First gear stage of a walking toy: it sits on the motor's shaft and turns a wheel by 1/30 of a turn for each of its own.
- Motor: the shaft is 2 mm thick, knurled, and reaches 9.5 mm from the motor's face. A bearing boss takes the first 1.6 mm. Datum: the motor's face and the shaft's axis.
- Wheel: nylon, 30 straight teeth of module 0.5, 3 mm wide. Its axis is square to the shaft, 10.5 mm from it and 8.6 mm beyond the motor's face.
- Duty: 9,000 rpm at 0.8 mN m, up to 3 mN m when stalled, greased.
- With the motor off, the wheel should not be able to turn it.
- It has no bearing of its own and must not slip on the shaft.
- 100,000 pieces a year.

One thread on 30 teeth gives the ratio. The wheel's pitch radius is 7.5 mm, so 3 mm is left for the worm's. The thread advances 1.57 mm a turn, which makes a lead angle of 4.8 degrees, shallow enough that friction should hold the wheel.

The rubbing speed is pi x 6 mm x 150 a second = 2.8 m/s. Acetal runs well on greased nylon, and like on like would wear faster.

The worm is 10 mm long and starts 2.1 mm from the motor's face, clear of the boss. That puts 7.4 mm of it on the shaft and lets it pass the wheel's axis on both sides. The bore is 1.96 mm, a press fit that the knurl makes tighter. Between bore and root 1.4 mm of wall remain to carry the press. Both ends are chamfered.

It is injection moulded in a mould whose halves part along the axis, and a slide forms the bore.

The part in CadQuery (millimetres):

```python
"""Worm. Z is the shaft's axis; Z = 0 is the end away from the motor, whose face is at Z = 12.1."""

import math
import cadquery as cq

WORM_PRESS = 0.04
MODULE = 0.5
WORM_PITCH_RADIUS = 3
WORM_LENGTH = 10
MOTOR_SHAFT = 2

lead, tip, root = math.pi * MODULE, WORM_PITCH_RADIUS + MODULE, WORM_PITCH_RADIUS - 1.25 * MODULE
half = lambda r: lead / 4 + 0.04 + (r - WORM_PITCH_RADIUS) * math.tan(math.radians(20))
turns = int(WORM_LENGTH / lead) + 2

groove = (
    cq.Workplane("XZ")
    .polyline([(root, -half(root)), (tip + 0.2, -half(tip + 0.2)), (tip + 0.2, half(tip + 0.2)), (root, half(root))])
    .close()
    .sweep(cq.Wire.makeHelix(lead, turns * lead, WORM_PITCH_RADIUS), isFrenet=True)
    .translate((0, 0, -lead / 2))
)

bore = cq.Workplane("XY", origin=(0, 0, -1)).circle((MOTOR_SHAFT - WORM_PRESS) / 2).extrude(WORM_LENGTH + 2)

worm = (
    cq.Workplane("XZ")
    .polyline([(0, 0), (root - 0.2, 0), (tip, 0.8), (tip, WORM_LENGTH - 0.8), (root - 0.2, WORM_LENGTH), (0, WORM_LENGTH)])
    .close()
    .revolve(360, (0, 0, 0), (0, 1, 0))
    .rotate((0, 0, 0), (0, 0, 1), 37)
    .cut(groove)
    .cut(bore)
)

result = worm
```
